The cheeks are the side plates that carry a rack lift's base between its pivots. Coordinates are distance behind the wheel axle, then height above the floor.

The front pivot is at (−285, 116), with a bronze bush 20 outside. The rear one is at (222, 120), where a fixed 16 mm pin with a 44 flange is held. One pivot takes up to 3.4 kN. The base plate's top is at 42, from −244 to 244, with cross ribs at both ends. At mid-length the plate is narrower and lies inboard of the cheek: it meets the cheek's inner face from ±127 outward, and its outer face from ±140. At mid-length the whole base carries up to 500 N·m of bending.

Three things stand in the way and move up to 9 mm against the cheek: a reducer, 80 square, centred on (0, 100), a plate across the vehicle from 168 up, and a 44 pin head at (−80, 100). At the reducer and the plate the movement is 8 mm. Cables pass along the cheek and need fixing points. 1,000 a year.

Between the reducer's top at 140 and the cross plate at 168 there are 28 mm. With 8 mm of movement I leave 9 below and 10 above, so the cheek arches over as a strip 9 deep. It can't be a beam by itself there. It works as the upper chord, with the base plate as the lower one 114 below: 500 / 0.114 / 2 = 2.2 kN, or 30 MPa in 9 × 8 mm. Local bending of the strip comes on top and needs testing.

Fore and aft of the arch the cheek comes down to the plate and is welded to it and to the ribs. Its feet begin at ±120, so their first 7 mm hang free of the plate; the inner weld begins at ±127 and the outer one at ±140. Large round holes save weight there, and two 8 mm holes take cable ties.

I laser-cut it from 8 mm S355. Both pivot seats are reamed in line through the welded base, because welding would spoil them. Three M5 threads round the rear seat hold the pin's flange.

The model, in build123d:

```python
"""Base cheek. Carries the base from pin to pin, and arches over the hinge and a wheel motor."""

import math
from build123d import *

AXLE_Z = 100
RAIL_T = 8
CHEEK_TIES = [(-228, 100), (-124, 106)]
RAIL_TIE_D = 8
HINGE_Y = -80
FRONT_PIVOT, REAR_PIVOT = (-285, 116), (222, 120)
PIN_D = 16
PIN_FLANGE_D = 44
PIN_CIRCLE = 32
BUSH_D = 20
BASE_Z = 36
BASE_T = 6
BASE_Y = 238
BASE_RIB_END_H = 50
CHEEK_ARCH_Z, CHEEK_TOP, CHEEK_FOOT_Y, CHEEK_EYE_R = 149, 158, 120, 20
BASE_TOP = BASE_Z + BASE_T


def circle_of(diameter, count, start=0):
    return [polar(diameter / 2, start + 360 * k / count) for k in range(count)]


def polar(radius, angle):
    return radius * math.cos(math.radians(angle)), radius * math.sin(math.radians(angle))


def holes(points, diameter):
    """Round holes in the open sketch."""
    with Locations(*points):
        Circle(diameter / 2, mode=Mode.SUBTRACT)


def pin_screws(y, z):
    return [(y + u, z + v) for u, v in circle_of(PIN_CIRCLE, 3, 90)]


CHEEK_TAPS, CHEEK_SEATS = {5: pin_screws(*REAR_PIVOT)}, {BUSH_D: [FRONT_PIVOT], PIN_D: [REAR_PIVOT]}

rib_top, (eye_y, eye_z), end = BASE_TOP + BASE_RIB_END_H, FRONT_PIVOT, REAR_PIVOT[0] + PIN_FLANGE_D / 2
arch = [(-CHEEK_FOOT_Y, BASE_TOP), (HINGE_Y - 32, AXLE_Z + 22), (HINGE_Y - 6, CHEEK_ARCH_Z), (50, CHEEK_ARCH_Z), (CHEEK_FOOT_Y, BASE_TOP)]
top = [(end, REAR_PIVOT[1] + PIN_FLANGE_D / 2 + 2), (60, CHEEK_TOP), (-CHEEK_FOOT_Y, CHEEK_TOP)]
eye = [(eye_y - CHEEK_EYE_R, eye_z + CHEEK_EYE_R), (eye_y - CHEEK_EYE_R, eye_z - CHEEK_EYE_R), (eye_y + 5, eye_z - CHEEK_EYE_R), (-BASE_Y, rib_top - 20)]
with BuildPart() as part:
    with BuildSketch() as outline:
        Polygon((-BASE_Y, BASE_TOP), *arch, (end, BASE_TOP), *top, *eye, align=None)
        fillet([v for v in outline.vertices() if v.Y > rib_top], 15)
        holes([(-175, 100), (166, 96)], 60)
        holes([(110, 120)], 36)
        holes(CHEEK_TIES, RAIL_TIE_D)
        for size, points in [*CHEEK_TAPS.items(), *CHEEK_SEATS.items()]:
            holes(points, size)
    extrude(amount=RAIL_T)

result = part.part
```
